A servo reads its arm's position from a potentiometer. This part ties the potentiometer's shaft to the brass output gear, and any slack in it shows up as wandering steering.

Measured up from the gear's underside:
- Seat in the gear: 3.5 mm bore to H8, 2.7 mm deep, open below.
- Shaft: 1.28 mm hardened steel with two flats 1.00 mm apart, from z -0.3 to z 2.2. The gear is pushed onto it blind during assembly.
- The shaft also steadies the gear's lower end sideways.
- A bronze pinion turns at up to 1,300 rpm against the underside, greased, and must not touch the brass.
- Only the potentiometer's drag passes through; hard stops elsewhere take the servo's torque.

No lost motion means interference on the flats, and a metal key with interference would not go on by hand. Acetal gives a little, and it also runs quietly against the bronze as a thrust face. It is moulded.

The hole follows the shaft, with two flats that are meant to spring onto the shaft's 1.00 mm. It is moulded 1.35 mm round with flats 1.00 mm apart, and the press into the gear closes it to size. A conical mouth, 0.2 mm wider all round, finds the shaft during blind assembly.

Outside it measures 3.58 mm, tight by 0.08 in the seat. With 0.035 either way on the moulding and H8 on the bore, some 0.027 mm of grip always remains. The upper edge has a 0.2 mm chamfer to start the press.

The press closes the hole by nearly nine tenths of the grip outside, or about 0.07 mm. A hole moulded at the shaft's own 1.28 mm, with flats 0.95 apart, would shrink to about 1.21 mm round and 0.88 across the flats, which is 0.07 and 0.12 too small for the shaft and too tight to push on by hand. Hence the 1.35 mm round and the flats 1.00 apart: these close to about 1.28 and 0.93. That is only the starting size. At the lightest press the flats grip by just 0.02, which the hole's own moulding error can use up; at the heaviest the hole closes by 0.10, to 1.25 and 0.90, and is again tight to push on. So the first mouldings must be pressed into gears and tried on shafts, and the core pin corrected until they go on by hand without slack. From then on the outside must stay within 0.01 mm of those samples, which a single cavity can hold.

At 2.6 mm long, it is 0.1 mm shorter than the seat, because it lengthens as it is squeezed. It goes in flush with the gear's underside.

CAD program (CadQuery, mm):

```python
"""Coupler. An acetal key in the output gear: it springs onto the flats of the potentiometer's shaft, so that the feedback has no lost motion, and is the thrust face on the bronze pinion"""

import cadquery as cq

AXLE_PLAY = 0.02
SHAFT_BORE = 1.3
POT_SHAFT_D = SHAFT_BORE - AXLE_PLAY
POT_KEY = 1
COUPLER_SEAT_D, COUPLER_L, COUPLER_GRIP, COUPLER_LEAD, KEY_GRIP = 3.5, 2.6, 0.08, 0.2, 0.07
PRESS_CLOSING = 0.07  # how much the press into the gear closes the hole, which is moulded larger by as much


def flatted(diameter, flats, length):
    """A rod with two flats across X."""
    rod = cq.Workplane("XY").circle(diameter / 2).extrude(length)
    return rod.intersect(cq.Workplane("XY").rect(flats, 2 * diameter).extrude(length))


bore = flatted(POT_SHAFT_D + PRESS_CLOSING, POT_KEY - KEY_GRIP + PRESS_CLOSING, COUPLER_L)
lead = cq.Solid.makeCone(
    (POT_SHAFT_D + PRESS_CLOSING) / 2 + COUPLER_LEAD, POT_KEY / 2 - KEY_GRIP, 2 * COUPLER_LEAD
)

coupler = (
    cq.Workplane("XY")
    .circle((COUPLER_SEAT_D + COUPLER_GRIP) / 2)
    .extrude(COUPLER_L)
    .faces(">Z")
    .edges()
    .chamfer(COUPLER_LEAD)
    .cut(bore.rotate((0, 0, 0), (0, 0, 1), 90))
    .cut(cq.Workplane(obj=lead))
)

result = coupler
```
